Dusty air must not slip past the filter in a small vacuum's dirt bin. The seal lies between the filter's frame and its seat in the bin.

- Frame: a flat back, 103.8 x 26.6 mm, with air windows in its middle that span 96.5 x 20.6 mm.
- Seat: parallel to the frame, but moulded with draft, so the gap is 1.25 mm at the bottom and 1.5 mm at the top. It is a U, open at the top, so that the mould's core can draw out of it upward.
- Cover: a blade on the bin's cover closes the U, 1.4 mm behind the frame. The cover is off when the bin is tipped out.
- The seat's feet have radii of 0.8 mm along the frame's outer edge.
- The filter with its frame weighs about 5 g. It must stay in when the bin is tipped out, yet lift out by hand for cleaning.
- The seal stays on the frame.
- 200,000 a year.

The gap varies by 0.25 mm, so the seal has to be soft and fairly thick. A foam strip 2 mm thick is squeezed by 25 % at the top of the U and 37 % at the bottom, and by 30 % under the cover's blade, and closes all three.

The ring is 102.8 x 25.6 mm, cut 0.5 mm inside the frame all round. At full size its edge would ride up on the radii at the seat's feet. Cut back, it still laps the radius at the bottom by 0.3 mm, but that rises by only 0.06 mm there, which the foam takes up. Inside, it is cut to 97.8 x 20.6 mm, so it doesn't cover the windows. That leaves a band 2.5 mm wide.

Soft polyurethane foam presses with about 10 kPa at 30 %. On 617 mm² that makes 6 N with the cover on. With the cover off only the U presses, on 372 mm², which makes 3.7 N. The friction from that is still far above the filter's weight of 0.05 N, so the filter stays in a tipped bin without a clip, and a hand still lifts it out.

The ring is die-cut from self-adhesive sheet and stuck to the frame. It needs no mould.

The part in CadQuery (millimetres):

```python
"""Filter seal. Squeezed by 30 % on the bin's seat, it lets no dust past the frame, and its friction keeps the filter in when the bin is tipped."""

import cadquery as cq

CORNER, ROOT = 0.8, 0.5  # inside radii: where walls meet, and at the feet of ribs and bosses
BIN_Z0 = 15.1
BIN_WALL = 1.5
FOAM_W = 3
FILTER_W = 103.8
FILTER_Z1 = 43.2
SEAL_T = 2

FILTER_H = FILTER_Z1 - BIN_Z0 - BIN_WALL

seal = (
    cq.Workplane("XY")
    .rect(FILTER_H - 2 * ROOT, FILTER_W - 2 * ROOT)  # off the steep part of the radii at the seat's feet
    .extrude(SEAL_T)
    .edges("|Z")
    .fillet(CORNER)
)
opening = (
    cq.Workplane("XY")
    .rect(FILTER_H - 2 * FOAM_W, FILTER_W - 2 * FOAM_W)
    .extrude(SEAL_T)
    .edges("|Z")
    .fillet(2)
)

result = seal.cut(opening)
```
